Three identical blades chop the food in a hand-cranked processor, each at its own height on a plastic column. Design the blade.

Measure from the column's axis. The column has a central bore 11.3 mm across. Its pads enclose the blade's root on both faces, out to 22 mm from the axis and 24 mm wide, and must hold it for good. Ribs on the jug's wall leave a radius of 70 mm. The blade should pass them by at least 2 mm but leave little food uncut.

Seen from above, the column turns clockwise at up to 440 rpm. If something jams, one blade may take the whole 0.88 N m, at its tip in the worst case. It cuts vegetables, herbs and nuts, touches salt and acid, and is washed by hand. We need 300,000 a year.

For an edge that lasts in salt and acid I choose 420 stainless steel, hardened to about 52 HRC and passivated. At 300,000 a year the outline and holes are stamped from 1 mm strip in one compound die, before hardening.

The blade is 18 mm wide. Its leading edge runs straight out, then curves back to a tip about 66 mm from the axis, so food slides along the edge as it is cut. That leaves 4 mm to the ribs. A jam at the tip gives 13 N × 44 mm where the blade leaves the pad. On an 18 x 1 mm section less its bevel that is about 15 MPa, little for hardened steel.

An 18° bevel, about 3 mm wide, is ground from one side right through to the other face, which leaves a true sharp edge.

The root starts 10 mm out, clear of the bore. The column is moulded round it, and plastic fills two 3.2 mm holes and locks it in.

The model, in FreeCAD:

```python
"""Blade."""

from math import radians, tan

import FreeCAD as App
import Part
from FreeCAD import Vector

BLADE = [(-9, 10, 1), (9, 10, 1), (9, 44, 45), (-9, 67, 0.8)]
BLADE_T = 1
BEVEL, BEVEL_Z = 18, -0.05  # the bevel runs out through the underside, and leaves a sharp edge
BLADE_HOLES, BLADE_HOLE_D = [(-4, 15), (2, 15)], 3.2


def lean(height, angle):
    return height * tan(radians(angle))


def blade_edge():
    """The cutting edge, drawn on past both its ends."""
    heel, belly, tip = (Vector(x, y, 0) for x, y, _ in BLADE[1:])
    radius = BLADE[2][2]
    start = heel - Vector(0, 5, 0)
    end = tip + (tip - belly) * 0.2
    along_heel = (start - belly).normalize()
    along_tip = (end - belly).normalize()
    setback = radius * tan((belly - start).getAngle(end - belly) / 2)
    arc_start = belly + along_heel * setback
    arc_end = belly + along_tip * setback
    centre = arc_start + Vector(-radius, 0, 0)
    arc_middle = centre + (belly - centre).normalize() * radius
    return Part.Wire([
        Part.LineSegment(start, arc_start).toShape(),
        Part.Arc(arc_start, arc_middle, arc_end).toShape(),
        Part.LineSegment(arc_end, end).toShape(),
    ])


def make_blade():
    outline = [Vector(x, y, 0) for x, y, _ in BLADE]
    blade = Part.Face(Part.makePolygon(outline + outline[:1])).extrude(Vector(0, 0, BLADE_T))
    for x, y in BLADE_HOLES:
        blade = blade.cut(Part.makeCylinder(BLADE_HOLE_D / 2, BLADE_T, Vector(x, y, 0)))
    for x, y, radius in BLADE:
        corner = Vector(x, y, BLADE_T / 2)
        edge = min(blade.Edges, key=lambda e: e.CenterOfMass.distanceToPoint(corner))
        blade = blade.makeFillet(radius, [edge])
    origin = Vector(BLADE[1][0], BLADE[1][1] - 5, 0)
    section = [
        origin + Vector(1, 0, BEVEL_Z - lean(1, BEVEL)),
        origin + Vector(1, 0, BEVEL_Z + lean(4, BEVEL)),
        origin + Vector(-4, 0, BEVEL_Z + lean(4, BEVEL)),
    ]
    profile = Part.makePolygon(section + section[:1])
    wedge = blade_edge().makePipeShell([profile], True, False)
    return blade.cut(wedge)


result = make_blade()
Part.show(result)
```
